When a 12 kV panel is joined to its neighbour, fitters reach the busbars through an opening in the compartment's rear wall. This hatch closes it. Coordinates: cabinet middle (x), frame front (y), floor (z).

- Opening: x ±300, z 1380 to 2100, in a wall whose rear face is at y 1337
- M6 threads in that wall at x ±316, z 1380, 1740 and 2100
- Live bolt heads in front reach y 1211; they need 120 mm of air to earthed metal
- A gas shaft lies behind the wall. The roof opening above it starts at y 1339 and only bolt heads may stand further back
- An arc can press with 1.5 kPa from the busbar side or 4.5 kPa from the shaft
- No finger may pass when it is shut
- Taken off from behind with ordinary tools
- 300 hatches a year, for damp indoor rooms

Only 2 mm is free between the wall and the gas shaft's opening, so the hatch is a flat 2 mm sheet without flanges. Laser cutting finishes it and no bend is needed. Galvanised DX51D withstands the damp without paint.

It measures 664 × 784 mm and overlaps the opening by 32 mm all round. The six 6.6 mm holes lie in the middle of the side overlaps.

It goes on the shaft side of the wall. The higher pressure, 4.5 kPa, then pushes it onto its seat. The lower one pulls on the bolts with 0.0015 × 600 × 720 ≈ 650 N, or 108 N each. That the flat sheet holds both pressures is to be tested.

Its front face at y 1337 keeps 126 mm from the live bolt heads.

CAD program (CadQuery, mm):

```python
"""Busbar hatch. The origin is the middle of its front face, which lies at x 0, y 1337, z 1740 in the cabinet."""

import cadquery as cq

T = 2
LAP = 32
BUS_HATCH = ((-300, 300), (1380, 2100))
CLEAR = {3: 3.4, 4: 4.5, 5: 5.5, 6: 6.6, 8: 9, 10: 11, 12: 13.5, 16: 17.5}

width, height = (span[1] - span[0] for span in BUS_HATCH)

cover = (
    cq.Workplane("XZ")
    .rect(width + 2 * LAP, height + 2 * LAP)
    .extrude(-T)
    .edges("|Y")
    .fillet(5)
    .faces("<Y")
    .workplane(origin=(0, 0, 0))
    .rarray(width + LAP, height / 2, 2, 3)
    .hole(CLEAR[6])
)

result = cover
```
